This block joins a quadcopter's folding arm to its two decks. Datum: the fold pivot, x outward, z up, in mm.

- Decks: lower one's top at z = -5.5, upper one's underside at 32.5 (1.2 thick). Both have M3 screws at (-16, ±19) and 3 mm locating holes at (1.5, ±16.7).
- Arm: turns on a 4 mm pin, 28.8 wide over its bushes, and folds down 90°. Its 28 mm sleeve is centred 18 above the pivot; the sleeve's end, 5 behind the pivot, leans back 5°.
- Thrust lifts the arm with 11.6 N m.
- A dropped arm (1 J) lands on a push-in bumper for a 4 mm hole, at z = -25. The lower deck has a notch there, 26 wide, from x = -24.3 outward.
- Latch: 3 mm pin at x = -11.5, z = 37.2, through an 8 mm deck notch; its spring, 3.8 inside, stands on the upper deck at x = -21, over a 3 mm hole.
- Three leads enter the sleeve.
- 4,000 a year.

Thrust should press on a face, so the block has a stop wall that meets the sleeve's end from 22 mm above the pivot. There the force is at most 11.6 / 0.022, or about 530 N. The wall behind that face is 3.4 to 4.1 mm thick.

The block fills the gap between the decks and is screwed to both, so the moment leaves as a couple of about 300 N over 38 mm. Bosses of 8.4 mm hold brass inserts for the screws, and 2.8 mm pegs locate the block.

It is injection moulded in PA6-GF30. One mould then also gives the latch's lug, a peg that centres the spring, and an apron down to z = -32 that carries the bumper below the deck. A hollow at the rear keeps the walls even and lets the leads through a window. The cheeks are 4.1 mm thick at the pin; their pin holes are finished in one pass after moulding, so that they line up.

The part in build123d (millimetres):

```python
"""Hinge block."""

import math
from build123d import *

def cos(degrees):
    return math.cos(math.radians(degrees))


def tan(degrees):
    return math.tan(math.radians(degrees))


def both_sides(half):
    """A closed outline from its half on the +y side."""
    return [*half, *((x, -y) for x, y in reversed(half))]


DRAFT = 1
PANEL_T = 1.2  # upper deck
EDGE = 0.3
DECK_T, DECK_GAP, LOWER_Z = 2, 38, 395
FLOOR_Z = LOWER_Z + DECK_T
CEILING_Z = FLOOR_Z + DECK_GAP
TOP_Z = CEILING_Z + PANEL_T
FOLD_HEIGHT = 5.5
DIHEDRAL = 5
FOLD_Z = FLOOR_Z + FOLD_HEIGHT
PIVOT_D = 4
CHEEK_IN, CHEEK_OUT, CHEEK_REAR, CHEEK_FRONT = 14.6, 18.8, -24, 6.5
BLOCK_DRAFT, BLOCK_BACK, BLOCK_BOSS_D = 0.5, -11, 8.4
BLOCK_BOLT_AT, BLOCK_INSERT = [(-16, -19), (-16, 19)], (4, 6)
BLOCK_PEG_AT = [(1.5, -16.7), (1.5, 16.7)]
BLOCK_PEG_D = 2.8
BLOCK_HOLLOW = [(14.4, 29.5), (14.4, 0), (9.4, -5), (3.2, -28.5)]  # half of it, seen from the rear
STOP_FROM, WIRE_WINDOW_HALF, WIRE_WINDOW_Z = 22, 9, (5, 22)
APRON = [(-8, CHEEK_REAR, 12.8), (-32, -15, 6.5)]  # height, rear edge and half width of the block below the deck
BUMPER_Z = -25
BUMPER_STEM_D = 4
SOCKET_REAR = 5
LATCH_X = -11.5
LATCH_RISE = 3.5
LATCH_PIN_D = 3
LATCH_Z = TOP_Z + LATCH_RISE - FOLD_Z
LUG_R = 3.5
LUG_HALF = 2.5
SPRING_X = -9.5
PIP_H = 1.5


def outline(points, plane=Plane.XY, corner=0, inset=0):
    anticlockwise = sum(a[0] * b[1] - a[1] * b[0] for a, b in zip(points, [*points[1:], points[0]])) > 0
    with BuildSketch(plane) as sketch:
        Polygon(*(points if anticlockwise else points[::-1]), align=None)
        if inset:
            offset(amount=-inset, kind=Kind.INTERSECTION)
        if corner:
            fillet(sketch.vertices(), corner)
    return sketch.sketch


def circles(d, places=((0, 0),), plane=Plane.XY):
    with BuildSketch(plane) as sketch:
        with Locations(*places):
            Circle(d / 2)
    return sketch.sketch


def rectangle(x0, x1, y0, y1):
    return [(x0, y0), (x1, y0), (x1, y1), (x0, y1)]


def level(z):
    return Plane.XY.offset(z)


def lead_in(d, face, places=((0, 0),), size=EDGE):
    """The cone that chamfers a bore's mouth in a face."""
    with BuildPart() as cone:
        extrude(circles(d + 2 * size, places, face), -2 * size, taper=45)
    return cone.part


def stop_face_x(z):
    """Where the sleeve's end lies when the arm is up."""
    return -SOCKET_REAR / cos(DIHEDRAL) - z * tan(DIHEDRAL)


BLOCK_TOP = DECK_GAP - FOLD_HEIGHT
BLOCK_WALL_X = stop_face_x(STOP_FROM) + (STOP_FROM + FOLD_HEIGHT) * tan(BLOCK_DRAFT)


def apron_face_x(z):
    return BLOCK_WALL_X + (z + FOLD_HEIGHT) * tan(BLOCK_DRAFT)


def block_room():
    """The hollow behind the stop wall and the apron, the window that the wires pass, and the bumper's hole."""
    back = Plane.YZ.offset(BLOCK_BACK)
    with BuildPart() as room:
        extrude(outline([*BLOCK_HOLLOW, *((-y, z) for y, z in reversed(BLOCK_HOLLOW))], back, corner=1.5), 2 * CHEEK_REAR, taper=-BLOCK_DRAFT)
        extrude(outline(rectangle(-WIRE_WINDOW_HALF, WIRE_WINDOW_HALF, *WIRE_WINDOW_Z), back, corner=3), BLOCK_WALL_X - BLOCK_BACK, taper=3)
        extrude(circles(BUMPER_STEM_D, [(0, BUMPER_Z)], back), BLOCK_WALL_X - BLOCK_BACK)
    return room.part


def hinge_block_moulding():
    foot = level(-FOLD_HEIGHT)
    plan = [(CHEEK_REAR, CHEEK_OUT), (CHEEK_FRONT, CHEEK_OUT), (CHEEK_FRONT, CHEEK_IN), (BLOCK_WALL_X, CHEEK_IN)]
    with BuildPart() as block:
        extrude(outline(both_sides(plan), foot, corner=0.8), DECK_GAP, taper=BLOCK_DRAFT)
        extrude(circles(BLOCK_BOSS_D, BLOCK_BOLT_AT, foot), DECK_GAP, taper=BLOCK_DRAFT)
        apron = [(-FOLD_HEIGHT, *APRON[0][1:]), *APRON]
        loft([outline(rectangle(rear, apron_face_x(z), -half, half), level(z), corner=0.8) for z, rear, half in apron], ruled=True)
        add(block_room(), mode=Mode.SUBTRACT)
        # the face that takes the rotor's thrust
        stop = [(stop_face_x(z), z) for z in (STOP_FROM - 4, BLOCK_TOP + 1)]
        extrude(outline([*stop, (0, BLOCK_TOP + 1), (0, STOP_FROM - 4)], Plane.XZ), CHEEK_IN - 1.5, both=True, mode=Mode.SUBTRACT)
        for end, through in ((foot, -DECK_T), (level(BLOCK_TOP), PANEL_T)):
            extrude(circles(BLOCK_PEG_D, BLOCK_PEG_AT, end), through, taper=DRAFT)
        # lug for the latch, and a peg that stands through the deck and centres the spring
        extrude(outline(rectangle(LATCH_X - LUG_R, LATCH_X + LUG_R, -LUG_HALF, LUG_HALF), level(BLOCK_TOP)), LATCH_Z + LUG_R - BLOCK_TOP, taper=BLOCK_DRAFT)
        fillet(block.edges().group_by(Axis.Z)[-1].filter_by(Axis.Y), LUG_R - 0.5)
        extrude(circles(BLOCK_PEG_D, [(LATCH_X + SPRING_X, 0)], level(BLOCK_TOP)), PANEL_T + PIP_H, taper=DRAFT)
        for end, inward in ((foot, 1), (level(BLOCK_TOP), -1)):
            extrude(circles(BLOCK_INSERT[0] + 0.03, BLOCK_BOLT_AT, end), inward * BLOCK_INSERT[1], taper=BLOCK_DRAFT, mode=Mode.SUBTRACT)
            extrude(circles(3.6, BLOCK_BOLT_AT, end), inward * DECK_GAP / 2, taper=BLOCK_DRAFT, mode=Mode.SUBTRACT)
    return block.part


with BuildPart() as block:
    add(hinge_block_moulding())
    extrude(circles(PIVOT_D, plane=Plane.XZ), CHEEK_OUT + 1, both=True, mode=Mode.SUBTRACT)
    add(lead_in(PIVOT_D, Plane((0, CHEEK_OUT, 0), z_dir=(0, 1, 0))), mode=Mode.SUBTRACT)
    extrude(circles(LATCH_PIN_D, [(LATCH_X, LATCH_Z)], Plane.XZ), LUG_HALF + 1, both=True, mode=Mode.SUBTRACT)

result = block.part
```
